- Holds the ends of a motor's three phase leads and its earth lead, so that a receptacle lowered from above connects all four blind.
- Datum: frame top, under the receptacle's centre; y points to the rear.
- Receptacle tails: four, 2.4 mm in diameter, at the corners of a 7.4 mm square, tips 16.5 mm above the frame. The receptacle's back is 24.7 mm above it, and a 3.4 mm collar on each tail comes down to 24 mm.
- Frame holes for location: 2.9 mm wide, 2.8 mm deep, at (±6.5, 0) and (0, −5.6).
- Contacts: barbed sleeves 3.6 mm in diameter and 9.2 mm long, pushed in from below; a 3.4 mm crimp barrel leaves each one sideways at its lower end.
- 200 V class, 18 A rms; about 100 °C.
- The plug must take up small errors of position.
- 20,000 a year.

Blind mating needs three things: contacts at the right height, funnels to catch the tails, and some float. The plug is a 17 mm square roof, 3.6 mm thick, on a cross-shaped leg. Its top is 23.5 mm above the frame, 0.5 mm under the tails' collars.

Each funnel opens to 5 mm, so it catches a 2.4 mm tail that is up to 1.3 mm off. Three 2.5 mm pegs in the 2.9 mm holes let the plug shift 0.2 mm each way, and being unsymmetrical they allow only one position. The funnels only guide: the error that the plug can take up is this 0.2 mm, and more would bend the tails. The sleeves press into seats 0.08 mm tighter than themselves, up to a shoulder; their barbs hold them against the push of the tails.

The cross stands between the four contacts as an insulating wall, and leaves the sides open for the crimp barrels. Flame-retardant PBT with glass suits the voltage and heat. The outside faces draft away from the roof's top, so a plain two-plate mould makes it.

The model, in FreeCAD:

```python
"""Lead plug. Ends the phase and earth leads. Three pegs key it to the frame, with float; as the receptacle comes down, its tails enter the funnels. The cross parts the contacts."""

import math
import FreeCAD as App
import Part
from FreeCAD import Vector

POWER_PIN_PITCH = 7.4
PLUG_W, PLUG_TOP, PLUG_ROOF, PLUG_WALL, PLUG_DRAFT, PLUG_FUNNEL = 17, 23.5, 3.6, 2, 0.55, (5, 2.8, 1.1)  # the lead plug
PLUG_REAR_ARM = 5
PLUG_PEGS = [(-6.5, 0), (6.5, 0), (0, -5.6)]
PLUG_POST_D = 3.6
PEG_D = 2.5
PEG_L = 2.5
SLEEVE_D = 3.6
SLEEVE_PRESS = 0.08


def half_section(points):
    """The half section of a round piece, through (radius, z) points."""
    return Part.Face(Part.makePolygon([Vector(r, 0, z) for r, z in [*points, points[0]]]))


def lean(height, angle):
    return height * math.tan(math.radians(angle))


def corners(width, height):
    return [(x * width / 2, y * height / 2) for x, y in ((1, 1), (-1, 1), (-1, -1), (1, -1))]


def rounded_square(width, radius, z):
    """The outline of the roof at height z."""
    inner = width - 2 * radius
    arcs = [Part.makeCircle(radius, Vector(x, y, z), Vector(0, 0, 1), 90 * i, 90 * i + 90)
            for i, (x, y) in enumerate(corners(inner, inner))]
    edges = []
    for arc, following in zip(arcs, arcs[1:] + arcs[:1]):
        edges += [arc, Part.makeLine(arc.Vertexes[-1].Point, following.Vertexes[0].Point)]
    return Part.Wire(edges)


def cross(inset, z):
    """The outline of the cross at height z, drawn in by inset."""
    side = PLUG_PEGS[1][0] - inset
    front = PLUG_REAR_ARM - inset
    back = PLUG_PEGS[2][1] + inset
    w = PLUG_WALL / 2 - inset
    points = [(side, -w), (side, w), (w, w), (w, front), (-w, front), (-w, w),
              (-side, w), (-side, -w), (-w, -w), (-w, back), (w, back), (w, -w)]
    return Part.makePolygon([Vector(x, y, z) for x, y in [*points, points[0]]])


POWER_PINS = corners(POWER_PIN_PITCH, POWER_PIN_PITCH)
SLEEVE_TOP = PLUG_TOP - PLUG_FUNNEL[2] - 0.3

mouth, throat, deep = PLUG_FUNNEL
under, seat = PLUG_TOP - PLUG_ROOF, (SLEEVE_D - SLEEVE_PRESS) / 2

roof_lean = lean(PLUG_ROOF, 1)
roof = Part.makeLoft([rounded_square(PLUG_W - 2 * roof_lean, 2 - roof_lean, under),
                      rounded_square(PLUG_W, 2, PLUG_TOP)], True, True)
walls = Part.makeLoft([cross(lean(under, PLUG_DRAFT), 0), cross(0, under)], True, True)
posts = [Part.makeCone(PLUG_POST_D / 2 - lean(under, PLUG_DRAFT), PLUG_POST_D / 2, under, Vector(x, y, 0))
         for x, y in PLUG_PEGS]
pegs = [Part.makeCone(PEG_D / 2 - 0.15, PEG_D / 2, PEG_L, Vector(x, y, -PEG_L)) for x, y in PLUG_PEGS]
plug = roof.multiFuse([walls, *posts, *pegs]).removeSplitter()

pocket = half_section([(0, under), (seat + 0.3, under), (seat, under + 0.3), (seat, SLEEVE_TOP), (throat / 2, SLEEVE_TOP), (throat / 2, PLUG_TOP - deep),
                       (mouth / 2, PLUG_TOP), (0, PLUG_TOP)]).revolve(Vector(0, 0, 0), Vector(0, 0, 1), 360)
for x, y in POWER_PINS:
    plug = plug.cut(pocket.translated(Vector(x, y, 0)))

result = plug.removeSplitter()
Part.show(result)
```
